Dirty-water tank for a floor scrubber, at least 45 litres, 200 a year. Datum: top of the shelf that it stands on, midway across and 5.5 mm ahead of the shelf's centre; x left, y rearward, z up.

Room is 410 mm along. Across, it is 574 mm between the shelf's lips, which stand 23 mm high, and 589 mm above them. The cover above allows 265 mm of height if the upper edges are rounded by 30 mm or more. Two straps 30 mm wide hold it down at x ±180.

Weld-in fittings, by hole size: suction pipe 38 at (0, 123) and drain 40 at (115, 135), both underneath; air outlet 44 in the front wall at x -100, z 196, with a neck that rises inside to a float valve's seat at z 231. The level switch is pushed into a rubber grommet in a 26 mm hole at (-128, -27) on top, and stops the vacuum when the water reaches z 201. A clean-out lid needs a 180 mm hole at (20, -64) on top.

The vacuum motor pulls 8 kPa. That is 1.8 kN on roof and floor, besides the water. Contents are gritty, with detergent.

Suction, not water, is the hard load. A flat roof of this size would be drawn in, so two hollow columns run through the tank at x ±100 and hold roof and floor apart. They taper from 44 mm at the ends to 30 mm in the middle, so that the mould's two halves release.

Rotomoulding suits 200 a year: the mould is simple, and it makes a closed hollow body with the columns in one piece. HDPE stands detergent if the grade resists stress cracking, which detergent brings on in polyethylene under load, and the fittings can be welded in. The wall is 7 mm.

The level switch sets what the tank takes, not the brim. At 261 mm tall, which the cover has room for, it would hold about 51 litres to the brim, but only 40 litres up to z 201, where the switch would stop the vacuum. That is 5 litres short of the need, and the room left along and across would add less than 2. So the tank is 25 mm taller, 570 × 400 × 286 mm, with the air outlet at z 221, the float valve's seat at z 256 and the switch's level at z 226. It takes 45 litres up to there, and about 56 to the brim.

The extra height is asked of the neighbours' designers too. The cover, with the cables under it, must rise by 25 mm, and then allows 290 mm. So must the vacuum motor, which the air outlet plugs into, and the top of the bulkhead that carries it. The straps must reach 25 mm higher. The suction pipe inside must also be 25 mm longer, with its mouth at z 255 instead of 230: otherwise the water would stand 4 mm under the mouth, and run back to the floor on a slope. The mould is ordered only when they have agreed, because the tank doesn't fit under the cover before it is raised.

Edges have radii of 33 to 35 mm, which keep the wall even and clear the cover. Rotomoulding scatters by about 1%, so a tank may be 289 mm tall, 1 mm less than the raised cover allows, and 576 mm wide. Its rounded lower edges still pass between the shelf's lips, where it is then 573 mm. Shallow grooves, 4 mm deep, seat the straps and stiffen the long faces.

All openings are routed after moulding, so their places don't depend on shrinkage. How far the roof sinks at 8 kPa is to be tested.

The model, in build123d:

```python
"""Waste tank."""

import math
from functools import cache
from build123d import *

CUT = Mode.SUBTRACT
SIDES = (1, -1)  # left, right


def both(spots):
    """The spots and their mirror images."""
    return [(s * p[0], *p[1:]) for s in SIDES for p in spots]


SHEET = 3
SHELF_Z = 556
SUCTION_D = 32
TANK_W, TANK_R, TANK_WALL, GROOVE = 570, 35, 7, 4  # the wall bears the vacuum motor's 8 kPa
WASTE_TANK, WASTE_Y = (400, 286), 282.5  # 56 L to the brim, 45 L at the level switch
COLUMNS, COLUMN_D = both([(100, 45)]), (44, 30)  # moulded through the waste tank, they hold roof and floor apart under vacuum
WASTE_LID = (20, 218)
WASTE_LID_D = 180
WASTE_LEVEL = (-128, 255)
LEVEL_HOLE = 26
RISER_AT = (0, 406)
DRAIN_AT = (115, 418)
DRAIN_D = 40
VACUUM_AT = (-100, 780)
VACUUM_PORT = 44
STRAP_X = 180
STRAP_W = 30


def outline(points, radius=0):
    with BuildSketch() as sketch:
        Polygon(*points, align=None)
        if radius:
            fillet(sketch.vertices(), radius)
    return sketch.sketch


def rounded(width, height, radius, centre=(0, 0)):
    with BuildSketch() as sketch:
        with Locations(centre):
            RectangleRounded(width, height, radius) if radius else Rectangle(width, height)
    return sketch.sketch


def turned(steps):
    """Half section about z through (diameter, z) points."""
    return Plane.XZ * outline([(d / 2, z) for d, z in steps])


def lathe_part(steps, bores=()):
    inside = list(bores[::-1]) or [(0, steps[-1][1]), (0, steps[0][1])]
    if bores and bores[-1][1] < steps[-1][1]:
        inside = [(0, steps[-1][1]), *inside]
    with BuildPart() as piece:
        revolve(turned(steps + inside), Axis.Z)
    return piece.part


def moved(spots, by):
    return [(u + by[0], v + by[1]) for u, v in spots]


def drills(plane, spots, diameter, depth=None):
    """Cutters for round holes square to a plane: both ways from it, or to a depth under it."""
    return [plane.location * Solid.make_cylinder(diameter / 2, depth or 1400, Plane((*spot, -(depth or 700)))) for spot in spots]


@cache
def tank_body(size, wall=0):
    """A tank standing on z = 0, less a wall; two shallow grooves take the straps and stiffen it."""
    length, height = size
    reach, flat = STRAP_W / 2 + 8, STRAP_W / 2 + 0.2
    bend = wall * math.tan(math.atan2(GROOVE, reach - flat) / 2)
    stations = [(TANK_W / 2 - wall, 0), (STRAP_X + reach + bend, 0), (STRAP_X + flat + bend, GROOVE), (STRAP_X - flat - bend, GROOVE), (STRAP_X - reach - bend, 0)]
    with BuildPart() as body:
        sections = [Plane.YZ.offset(x) * rounded(length - 2 * (wall + dip), height - 2 * (wall + dip), TANK_R - wall - dip, (0, height / 2)) for x, dip in stations + [(-x, dip) for x, dip in stations[::-1]]]
        loft(sections, ruled=True)
        fillet(body.edges().group_by(Axis.X)[0] + body.edges().group_by(Axis.X)[-1], TANK_R - 2 - wall)
    return body.part


def waste_body(wall=0):
    (mouth, waist), high = (d + 2 * wall for d in COLUMN_D), WASTE_TANK[1]
    with BuildPart() as body:
        add(tank_body(WASTE_TANK, wall))
        add([lathe_part([(mouth, 0), (waist, high / 2), (mouth, high)]).moved(Pos(spot)) for spot in COLUMNS], mode=CUT)
        ends = body.faces().filter_by(GeomType.CONE).edges().filter_by(GeomType.CIRCLE).filter_by(lambda e: e.is_closed).group_by(Axis.Z)
        fillet(ends[0] + ends[-1], 2 * TANK_WALL - wall)
    return body.part


top, bottom = Plane.XY.offset(WASTE_TANK[1]), Plane.XY.offset(9)
with BuildPart() as tank:
    add(waste_body())
    add(waste_body(TANK_WALL), mode=CUT)
    add(drills(top, moved([WASTE_LID], (0, -WASTE_Y)), WASTE_LID_D, 10) + drills(top, moved([WASTE_LEVEL], (0, -WASTE_Y)), LEVEL_HOLE, 10), mode=CUT)
    add(drills(bottom, moved([RISER_AT], (0, -WASTE_Y)), SUCTION_D + 6, 10) + drills(bottom, moved([DRAIN_AT], (0, -WASTE_Y)), DRAIN_D, 10), mode=CUT)
    add(drills(Plane.XZ.offset(WASTE_TANK[0] / 2), [(VACUUM_AT[0], VACUUM_AT[1] - SHELF_Z - SHEET)], VACUUM_PORT, 10), mode=CUT)

result = tank.part
```
